Needed: 300,000 stop carriers a year for a drone's right rear folding arm. The piece turns with the arm, houses its detent and stops it after 178 degrees. Heights are from the frame's seat. The fixed base has a flange up to 1.6 mm, a boss of 8.44 mm diameter up to 2.4, and stop lugs from 6.2 to 8.65 mm radius, up to 5.5, whose outer faces are 70 degrees apart. Three screw heads stand on the flange, from 5.2 to 8.4 mm radius and up to 3.0, and a sensor's flex crosses one of them, up to 3.25. An 8.44 mm cam slides inside; its two opposite ears are 2.2 mm wide, reach 4.9 mm radius, and one lies 60 degrees behind the face that stops the open arm. With its springs free, the ears' undersides stand at 2.7 mm. A bush of 8.53 mm closes the top from 12.1 to 12.7 mm. The plastic hub outside grips the piece and needs the ring beyond 6 mm radius for cables. A stop takes 1.6 N m.

The lugs' 70 degrees plus 178 of travel put the two stop faces 248 degrees apart, measured through the lugs. Each face is on a wing 1.2 mm thick that reaches 8.65 mm radius and runs from 3.3 to 7.5 mm height, so it overlaps the lugs by 2.2 mm and clears the screw heads by 0.3. Over the flex only 0.05 mm is left, and sintering, at 0.5% of the 9.4 mm from the tube's top down to the wing's lower edge, can take all of that: the wing may rub the flex at every fold. Both wings must start at 3.5 mm instead, which leaves 0.25 mm over the flex and 2.0 mm of overlap with the lugs.

At 7.4 mm radius, 1.6 N m is 216 N. Even without support from the hub, the wing's root sees 216 x 2.35 / 1.0 mm³, about 500 MPa; started at 3.5 mm, it sees 216 x 2.35 / 0.96 mm³, about 530 MPa. Hardened stainless 420 carries that.

The tube starts at 1.7 mm, just above the flange, and turns on the boss. Its wall is 0.8 mm at the foot and 0.7 at the top, which leaves the cable ring free. Two slots, 2.26 mm wide, start at 2.7 mm and run out at the top: the cam drops in from above and can't fall through.

Metal injection moulding forms wings and slots with 0.55 degrees of draft. The bore is ground to 8.5 mm after hardening, for cam and bush.

The model, in FreeCAD:

```python
"""Right rear sleeve."""

import math
import FreeCAD as App
import Part
from FreeCAD import Vector

FRONT_FOLD, REAR_FOLD = 108, 178
HUB_ROOF = 12.7
LUG_SPAN = 35
RIB_LOW = 3.3
SLEEVE_BORE = 8.5
SLEEVE_R = 5.05
SLEEVE_LOW = 1.7
SLEEVE_DRAFT = 0.55
WING_R, WING_T, WING_TOP = 8.65, 1.2, {True: 10.5, False: 7.5}  # the sleeve's two stops, as tall as the front and the rear hub allow
CAM_T = 2.5
EAR_W = 2.2
EAR_LOW = 1.5
CAM_TOOTH = 12
CAM_PRELOAD = 5
BUSH_LOW = 12.1
FRONT_LUG = 3
REAR_LUG = 89
DISCS = 14
DISC_FREE = 0.6

ORIGIN = Vector(0, 0, 0)
X_AXIS = Vector(1, 0, 0)
Z_AXIS = Vector(0, 0, 1)


def slope(degrees):
    return math.tan(math.radians(degrees))


def drawn(x0, x1, y0, y1, z, amount, taper):
    """An oblong at height z extruded up with draft; a negative taper widens it."""
    inset = amount * slope(taper)
    # a wedge narrows along its Y, so it is made lying down and then stood up
    wedge = Part.makeWedge(x0, z, -y1, -y1 + inset, x0 + inset,
                           x1, z + amount, -y0, -y0 - inset, x1 - inset)
    return wedge.rotated(ORIGIN, X_AXIS, 90)


def cam_notch(front):
    """The width of a notch's floor in a sliding cam. A front arm's teeth cross a lobe, and press it on either stop; a rear arm's reach the next notch."""
    return 180 - FRONT_FOLD + CAM_TOOTH - 2 * CAM_PRELOAD if front else CAM_TOOTH


def cam_angle(front):
    """The sliding cam from the open arm: the base's teeth stand part way up its flanks."""
    offset = (cam_notch(front) - CAM_TOOTH) / 2 + CAM_PRELOAD
    return FRONT_LUG - offset if front else REAR_LUG + offset


def stop_faces(front):
    """The angle of each face that meets a lug of the base, and the way that lies behind it."""
    lug, fold, turn = (FRONT_LUG, FRONT_FOLD, -1) if front else (REAR_LUG, REAR_FOLD, 1)
    return (lug + turn * LUG_SPAN, turn), (lug - turn * (LUG_SPAN + fold), -turn)


def first_wing(front):
    return stop_faces(front)[0][0]


def sleeve_radius(z):
    return SLEEVE_R - (z - RIB_LOW) * slope(SLEEVE_DRAFT)


def sleeve_slots(front):
    """They end where the cam's ears lie when the discs are free, and so keep cam and discs in."""
    low = BUSH_LOW - DISCS * DISC_FREE - CAM_T + EAR_LOW
    slots = drawn(-EAR_W / 2 - 0.03, EAR_W / 2 + 0.03, -6, 6, low, 12, -SLEEVE_DRAFT)
    return slots.rotated(ORIGIN, Z_AXIS, cam_angle(front) - first_wing(front))


front = False

foot = Part.makeCylinder(SLEEVE_R, RIB_LOW - SLEEVE_LOW, Vector(0, 0, SLEEVE_LOW))
barrel = Part.makeCone(SLEEVE_R, sleeve_radius(HUB_ROOF), HUB_ROOF - RIB_LOW, Vector(0, 0, RIB_LOW))
# the seam of the round faces is turned into a slot, clear of the wings
seam = cam_angle(front) - first_wing(front) + 90
sleeve = foot.fuse(barrel).rotated(ORIGIN, Z_AXIS, seam)

wings = []
for face, behind in stop_faces(front):
    y0, y1 = sorted((0, behind * WING_T))
    wing = drawn(4, WING_R, y0, y1, RIB_LOW, WING_TOP[front] - RIB_LOW, SLEEVE_DRAFT)
    wings.append(wing.rotated(ORIGIN, Z_AXIS, face - first_wing(front)))
sleeve = sleeve.multiFuse(wings).removeSplitter()

bore = Part.makeCylinder(SLEEVE_BORE / 2, HUB_ROOF - SLEEVE_LOW, Vector(0, 0, SLEEVE_LOW))
sleeve = sleeve.cut(bore).cut(sleeve_slots(front)).removeSplitter()

result = sleeve
Part.show(result)
```
